Datum: the eye's centre, z along its gaze, y up.

- Job: hold a 56 mm hollow eyeball in front of a face board and let it turn 25° to each side.
- The eyeball turns with an upright 3 mm steel spindle through the datum. Its two lugs leave 12.4 mm between them.
- At full turn, the slot in the eyeball's back leaves at least 17° free on either side of straight back.
- The face's front is at z = −45. Two 2.9 mm screws come through it at y = ±5.5 and reach 9 mm beyond.
- A moving link passes the right side, 8 mm from the middle.
- Load: the eye, about 50 g, and a knock of 8 N from the side.
- Dry room, up to 30 °C. Ten a year.

An arm with a foot does this, and at ten a year printing it in PETG is simplest. Apart from the rounded tip, its outline is constant across the 9 mm width, so it prints lying on its side without supports, and the layers run along the arm where bending pulls.

The arm is 12 mm high, which leaves 0.2 mm to each lug: the yoke also stops the eye sliding along its spindle. Half the width, 4.5 mm, takes up 10° of the 17° free in the slot and stays 3.5 mm off the link.

The knock bends the arm by 8 × 29 = 232 N·mm at its narrow root. On 12 × 9 mm that is about 1.4 MPa.

The foot widens to 19 mm to surround both screws, whose 2.5 mm pilots are 10 mm deep. The spindle's hole would print slightly out of round in this position, so it is drilled to 3.2 mm.

The model, in build123d:

```python
"""Eye yoke."""

from build123d import *

UP = (Align.CENTER, Align.CENTER, Align.MIN)
PLASTIC_PILOT = 2.5
EYE_OUT = 45
EYE_R = 28
YOKE_W, YOKE_H, YOKE_BASE_H, YOKE_SCREW_Y = 9, 12, 19, 5.5
SPINDLE_HOLE_D = 3.2
YOKE_SCREWS = [(0, -YOKE_SCREW_Y), (0, YOKE_SCREW_Y)]

with BuildPart() as yoke:
    with BuildSketch(Plane.YZ):
        with BuildLine():
            half = Polyline((0, -EYE_OUT), (YOKE_BASE_H / 2, -EYE_OUT), (YOKE_BASE_H / 2, 11 - EYE_OUT), (YOKE_H / 2, -EYE_R - 1), (YOKE_H / 2, 0), (0, 0))
            mirror(half, about=Plane.YZ)
        make_face()
    extrude(amount=YOKE_W / 2, both=True)
    with Locations(Rot(90, 0, 0)):
        Cylinder(YOKE_W / 2, YOKE_H)
        Hole(SPINDLE_HOLE_D / 2)
    with Locations(*[(x, y, -EYE_OUT) for x, y in YOKE_SCREWS]):
        Cylinder(PLASTIC_PILOT / 2, 10, align=UP, mode=Mode.SUBTRACT)

result = yoke.part
```
